Six places on each robot need a bracket that hangs under a horizontal plate and holds the body's curved side wall. One design must serve all six; at five robots a year that is 30 pieces.

Take the plate's underside and the wall's inner face, radius 248 mm, as datums. One M5 screw comes down through the plate, 9 mm in from the wall, and reaches 9 to 11 mm below the plate. M4 screws come radially through the wall and reach 8 mm in. Depending on the place, they sit 2.3° either side of the bracket's middle at 8 mm below the plate, at 8 and 33 mm, or at 8 mm with one more on the middle line at 33 mm. At one place the wall is split along the middle line.

Worst load: a 200 N shove inward at the lower screws. Indoor use.

One block with every thread in it covers all six places: two pairs of M4 and a single one on the middle line, 10 mm deep. The single one is at the lower level, well below the M5 hole, which ends 15.4 mm down.

The block is 32 mm wide, 16 mm deep and 45 mm high. Its outer face is milled to the 248 mm radius, so the wall lies flat on it. The width leaves metal outside the M4 pairs, which are 20 mm apart.

A 200 N push 33 mm below the plate tips the block about its inner top edge, 7 mm behind the M5 screw. The screw then pulls with 200 × 33 / 7 = 943 N, or 66 MPa on its 14.2 mm² section. Its thread is 13 mm deep, which takes the longest screw.

I mill it from 6061-T6 bar. The radial threads are tapped in a jig, and tumbling breaks the edges.

CAD program (CadQuery, mm):

```python
"""Skirt bracket."""

import math

import cadquery as cq

SKIRT_R = 250
SKIRT_T = 2
LUG_W, LUG_DEPTH, LUG_H, LUG_SCREW_IN = 32, 16, 45, 9
LUG_UPPER, LUG_LOWER, LUG_MIDDLE = [(-2.3, 8), (2.3, 8)], [(-2.3, 33), (2.3, 33)], [(0, 33)]
PITCH = {3: 0.5, 4: 0.7, 5: 0.8, 6: 1, 8: 1.25, 10: 1.5}
M4_THREAD, M5_THREAD = 10, 13  # depth of blind threads

LUG_R = SKIRT_R - SKIRT_T


def radial(azimuth, r, z=0):
    """A plane r from the skirt's axis whose normal points outward and whose y points up."""
    a = math.radians(azimuth)
    return cq.Plane(
        origin=(r * math.cos(a) - LUG_R, r * math.sin(a), z),
        xDir=(-math.sin(a), math.cos(a), 0),
        normal=(math.cos(a), math.sin(a), 0),
    )


LUG_TAPS = [radial(turn, LUG_R, -depth) for turn, depth in LUG_UPPER + LUG_LOWER + LUG_MIDDLE]


def holes_at(body, places, d, depth):
    for place in places:
        body = body.cut(cq.Workplane(place).circle(d / 2).extrude(-depth))
    return body


def tapped(body, places, d, depth):
    """Blind threads, drilled three pitches deeper."""
    body = holes_at(body, places, d, depth)
    return holes_at(body, places, d - PITCH[d], depth + 3 * PITCH[d])


corner_x = math.sqrt(LUG_R**2 - (LUG_W / 2) ** 2) - LUG_R

part = (
    cq.Workplane("XY")
    .moveTo(-LUG_DEPTH, -LUG_W / 2)
    .lineTo(corner_x, -LUG_W / 2)
    .threePointArc((0, 0), (corner_x, LUG_W / 2))
    .lineTo(-LUG_DEPTH, LUG_W / 2)
    .close()
    .extrude(-LUG_H)
)
part = tapped(part, [cq.Plane.named("XY", origin=(-LUG_SCREW_IN, 0, 0))], 5, M5_THREAD)
part = tapped(part, LUG_TAPS, 4, M4_THREAD)

result = part
```
